- Closes the top of a hollow stand post and gives a vacuum vessel its seat and anchorage there.
- Post: rectangular steel tube, 60 × 50 mm outside, 3 mm wall, upright.
- Vessel lug: a flat pad 60 × 58 mm and 15 mm thick rests on the seat, 681 mm above the floor. An M12 × 30 bolt comes down through its 13.5 mm hole, on the post's centreline.
- Earth: a strap with an M6 ring comes to the 50 mm wide post's side, just below the seat. Its other end is on the lug, 36 mm above the seat. The M6 screw is 10 mm long.
- Load: 2.45 kN down, a third of a 750 kg machine.
- Surroundings: dry room air.
- Quantity: 24 a year.

The post is hollow where the vessel's bolt comes down, and its 3 mm wall would give the earth strap's screw only three turns, so the cap is a thick plate with both threads in it.

It is cut by laser from 12 mm S235, then drilled, tapped, welded on and coated with the stand. Both threads and the edge round the M6 hole are masked for the coating, because the earth strap's ring must bear on bare steel. The outline is the post's own, 60 × 50 with 6 mm corners. The lug's load therefore passes straight down into the tube walls.

Two things use the 12 mm. The M12 thread is engaged over one full diameter. An M6 hole in the edge, at half thickness, keeps 3 mm of steel above and below it.

The M12 hole goes right through, because the bolt reaches 15 mm below the lug and its last 3 mm need the hollow post. The M6 hole is 12 mm deep and stops 7 mm short of the M12 thread. All three caps are alike, so any post can take the strap.

The part in FreeCAD (millimetres):

```python
"""Post cap."""

import FreeCAD as App
import Part
from FreeCAD import Vector

TAP_DEPTH = 12  # the earth screw's blind hole
LEG_W = 50
LEG_DEEP = 60
LEG_WALL = 3
POST_CAP_T = 12
LUG_BOLT = 12
BOND_BOLT = 6

cap = Part.makeBox(LEG_DEEP, LEG_W, POST_CAP_T, Vector(-LEG_DEEP / 2, -LEG_W / 2, -POST_CAP_T))
corners = [e for e in cap.Edges if e.BoundBox.ZLength > POST_CAP_T / 2]
cap = cap.makeFillet(2 * LEG_WALL, corners)

lug_hole = Part.makeCylinder(LUG_BOLT / 2, POST_CAP_T, Vector(0, 0, -POST_CAP_T))
bond_hole = Part.makeCylinder(
    BOND_BOLT / 2, TAP_DEPTH, Vector(0, LEG_W / 2, -POST_CAP_T / 2), Vector(0, -1, 0)
)
cap = cap.cut(lug_hole).cut(bond_hole)

result = cap
Part.show(result)
```
